- Foot of a tubular stay that holds a vehicle's front brush guard off its nose.
- Datum: the stay's axis, square to the nose panel.
- Stay: round steel tube, 25 mm outside, joined for good to the middle of the front face.
- Behind: a flat aluminium panel, backed by a steel plate with four M5 threads at (±17.5, ±17.5). Button heads are 9.5 mm across.
- Worst load, from 400 N at the guard's far end: 850 N push or 450 N pull along the stay, with up to 51 N m of tilt.
- The stay's other end is closed.
- Outdoors, mud and spray.
- 100 a year.

Tilt governs here. 51 N m over the 35 mm screw pitch puts 1.46 kN on one pair of screws. Between the tube's edge and the screw row lie only 5 mm, so the plate sees 7.3 N m. At 50 mm wide and 4 mm thick that is about 55 MPa, which mild steel carries easily.

A 50 mm square leaves 7.5 mm from each hole's centre to the edge. On the diagonal there are also 7.5 mm between the tube and a screw head, enough for the weld bead.

The plate is flat and laser-cut with all its holes: four of 5.5 mm for the screws, and one of 8 mm in the middle that vents the stay during welding. Corners have a radius of 3, and tumbling takes the burr off before coating.

CAD program (CadQuery, mm):

```python
"""Guard plate."""

import cadquery as cq

CLEAR = {3: 3.2, 4: 4.5, 5: 5.5, 6: 6.6, 8: 9}  # clearance holes, by screw
GUARD_PLATE, GUARD_PLATE_T, GUARD_SCREW = 50, 4, 17.5

result = (
    cq.Workplane("XY")
    .rect(GUARD_PLATE, GUARD_PLATE)
    .extrude(GUARD_PLATE_T)
    .edges("|Z")
    .fillet(3)
    .faces(">Z")
    .workplane(origin=(0, 0, 0))
    .rarray(2 * GUARD_SCREW, 2 * GUARD_SCREW, 2, 2)
    .hole(CLEAR[5])
    .faces(">Z")
    .workplane(origin=(0, 0, 0))
    .hole(2 * 4)  # vents the stay
)
```
